- Closes the open rear end of a small slide's moving table.
- Datum: the table's rear face, mid-width, at its lower edge.
- Table: 46 wide, 16 high, upper corners chamfered 2, with a groove 14.5 wide and 0.5 deep along the middle of its top. M2.5 threads at ±14, 12.5 up.
- Guide rail, fixed to the table: 18 wide, from 3 to 9 up, standing out 1.5 beyond the rear face.
- Guide carriage, fixed to the body: 30 wide, up to 6 high. When the table hits its far stop hard, the carriage comes 0.95 past the rear face. It may not touch the cap.
- The body's top lies 1 below the datum.
- No working load. Screw heads may not stand out, and nothing may be proud of the table's sides.
- 1,500 a year.

The cap carries no load; its shape comes from what moves near it. It is 6061-T6, milled from flat bar in two set-ups and anodised like a visible part.

It is 3 mm thick. A pocket, 1.8 mm deep and 32 mm wide, opens downwards and rises 9.3 mm. The rail's end lies in it with 0.3 mm to spare. After a hard stop the carriage dips in and still has 0.85 mm to the floor, and 1 mm at each side. The wall left behind the pocket is 1.2 mm.

The screws sit above the pocket, in the full thickness, where two countersinks of 5.7 mm take M2.5 heads.

The outline repeats the table's section, including the groove in the top. It is 0.3 mm narrower at each side, so a small offset in assembly doesn't leave a proud edge. The rear edges are chamfered 0.4 mm.

CAD program (build123d, mm):

```python
"""Table cap. y is up and z points to the table; the brief's datum lies at (0, 33, 3), the cap's outer face at z = 0."""

from build123d import *

WIDTH = 46
EDGE = 2
BREAK = 0.3
CLEAR = {2: 2.3, 2.5: 2.8, 3: 3.4, 4: 4.3, 5: 5.5}
CAP_T = 3
TABLE_Z, TOP_Z = 33, 49
STRIP_W, STRIP_DEPTH = 14.5, 0.5
STRIP_Z = TOP_Z - STRIP_DEPTH
CAP_FLANK = 0.8  # the notch in the cap has sloping flanks
CAP_INSET, CAP_EDGE = 0.3, 0.4
CAP_POCKET_W, CAP_POCKET, CAP_POCKET_R = 32, 1.8, 2.2  # takes the rail's end and, past the far stop, the ball return
ROOF_Z = 42
END_Z = 45.5
CAP_SCREW_Y = 14
CAP_SINK_D = 5.7


def mirrored(half, other=None):
    """A closed outline from its right half; other is the left half, drawn on the right, if it differs."""
    return half + [(-x, y) for x, y in reversed(other or half)]


def outline(points):
    with BuildSketch() as sketch:
        with BuildLine():
            Polyline(*points, close=True)
        make_face()
    return sketch.sketch


def cap_outline():
    side = WIDTH / 2 - CAP_INSET
    return mirrored([(side, TABLE_Z), (side, TOP_Z - EDGE), (side - EDGE, TOP_Z), (STRIP_W / 2 + CAP_FLANK / 2, TOP_Z), (STRIP_W / 2 - CAP_FLANK / 2, STRIP_Z)])


with BuildPart() as cap:
    extrude(outline(cap_outline()), CAP_T, dir=(0, 0, 1))
    chamfer(cap.faces().sort_by(Axis.Z)[0].edges(), CAP_EDGE)
    with BuildSketch(Plane.XY.offset(CAP_T)):
        with Locations((0, TABLE_Z)):
            RectangleRounded(CAP_POCKET_W, 2 * (ROOF_Z + BREAK - TABLE_Z), CAP_POCKET_R)
    extrude(amount=-CAP_POCKET, mode=Mode.SUBTRACT)
    with Locations(*[Location((s * CAP_SCREW_Y, END_Z, 0), (180, 0, 0)) for s in (-1, 1)]):
        CounterSinkHole(CLEAR[2.5] / 2, CAP_SINK_D / 2, CAP_T, 90)

result = cap.part
```
